A rider sets the spring preload of a fork by turning this screw. Heights are from the face where the spring collar stops at zero preload.

- Collar: nylon, 24 mm long, threaded on the screw and kept from turning. It must travel 10 mm down and stop there. Clockwise, seen from above, must drive it down.
- Thrust washer: 8.2 x 13 x 1 mm, its lower face at height 2.5. It takes up to 1,067 N upward.
- Cap above the washer: 8.3 mm hole from height 3.5 to 7.5, to be sealed against rain by a ring of 1.2 mm cord.
- Knob: from height 7.9, with a socket 4 mm deep for an 8 mm stem with flats 5.5 mm apart. An M3 screw holds it.
- Room below the cap: 21 mm across.
- The setting must hold under vibration.
- Hand torque: 1.2 N·m.
- 30,000 a year.

A flange in the middle of a slim stem is a cold-heading shape. It is formed from C10C wire, the neck under the flange and the grooves for ring and clip are turned, the thread is rolled, the M3 hole drilled and tapped and the whole zinc plated.

An M8 thread of 1.25 mm pitch moves the collar 10 mm in eight turns. Its lead angle is about 3 degrees, so friction holds the setting. It is left-handed, which makes clockwise drive the collar down.

The flange is 16 mm across and 2.5 mm thick, and covers the whole washer. Its lower face stops the collar at zero. At the other end a groove for a bought clip sits 34 mm down: the collar's 24 mm plus 10 mm of travel.

The narrowest loaded neck is 6.2 mm, where 1,067 N gives 35 MPa.

On the 8 mm stem a groove with a 6.4 mm root squeezes the ring by about a fifth in the cap's hole. Above it two flats, 5.5 mm apart and 4 mm high, drive the knob's socket.

The part in FreeCAD (millimetres):

```python
"""Preload screw."""

import FreeCAD as App
import Part
from FreeCAD import Vector

CROWN_Z = 454
SOCKET_H = 39
RUN_OUT = 2.5
CAP_H = 3.5
STEM_D = 8
STEM_FLATS = 5.5
STEM_DRIVE = 4
KNOB_GAP = 0.4
KNOB_M = 3
KNOB_THREAD = 6
ROOF = 4
SCREW_M, SCREW_FLANGE_D, SCREW_FLANGE_H, PRELOAD = 8, 16, 2.5, 10
SCREW_ROOT, TAIL_L, SCREW_RING_Z, SCREW_RING_W, SCREW_RING_ROOT = 6.2, 3, 4.8, 1.7, 6.4
WASHER_T = 1
COLLAR_L = 24
CLIP_GROOVE = 0.75
SCREW_CLIP = (5, 11)
TOP_Z = CROWN_Z + SOCKET_H
KNOB_Z = TOP_Z + CAP_H + KNOB_GAP
SCREW_Z = TOP_Z + CAP_H - ROOF - WASHER_T - SCREW_FLANGE_H
SCREW_TOP, SCREW_TAIL = KNOB_Z + STEM_DRIVE - SCREW_Z, -COLLAR_L - PRELOAD
COARSE = {3: 0.5, 5: 0.8, 6: 1, 8: 1.25}  # metric pitches


def turned(*corners):
    """A body of revolution about Z through (diameter, z) corners."""
    points = [Vector(d / 2, 0, z) for d, z in corners]
    section = Part.Face(Part.makePolygon(points + points[:1]))
    return section.revolve(Vector(0, 0, 0), Vector(0, 0, 1), 360)


def drilled(d, top, depth, mouth):
    """A hole with its drill's point."""
    corners = [(0, -0.5), *mouth, (d, depth), (0, depth + 0.3 * d)]
    return turned(*[(width, top - down) for width, down in corners])


def tapped(m, top, depth):
    """A blind thread at its major diameter, drilled three pitches deeper."""
    core = m - COARSE[m]
    return drilled(core, top, depth + 3 * COARSE[m], [(m, -0.5), (m, depth), (core, depth)])


screw = turned(
    (0, SCREW_TAIL - TAIL_L),
    (SCREW_ROOT, SCREW_TAIL - TAIL_L),
    (SCREW_ROOT, SCREW_TAIL - CLIP_GROOVE),
    (SCREW_CLIP[0], SCREW_TAIL - CLIP_GROOVE),
    (SCREW_CLIP[0], SCREW_TAIL),
    (SCREW_M, SCREW_TAIL),
    (SCREW_M, -RUN_OUT),
    (SCREW_ROOT, -RUN_OUT),
    (SCREW_ROOT, 0),
    (SCREW_FLANGE_D, 0),
    (SCREW_FLANGE_D, SCREW_FLANGE_H),
    (STEM_D, SCREW_FLANGE_H),
    (STEM_D, SCREW_RING_Z),
    (SCREW_RING_ROOT, SCREW_RING_Z),
    (SCREW_RING_ROOT, SCREW_RING_Z + SCREW_RING_W),
    (STEM_D, SCREW_RING_Z + SCREW_RING_W),
    (STEM_D, SCREW_TOP),
    (0, SCREW_TOP),
)

flats = [
    Part.makeBox(20, 4, STEM_DRIVE, Vector(-10, y, SCREW_TOP - STEM_DRIVE))
    for y in (STEM_FLATS / 2, -STEM_FLATS / 2 - 4)
]

result = screw.cut(flats).cut(tapped(KNOB_M, SCREW_TOP, KNOB_THREAD)).removeSplitter()
Part.show(result)
```
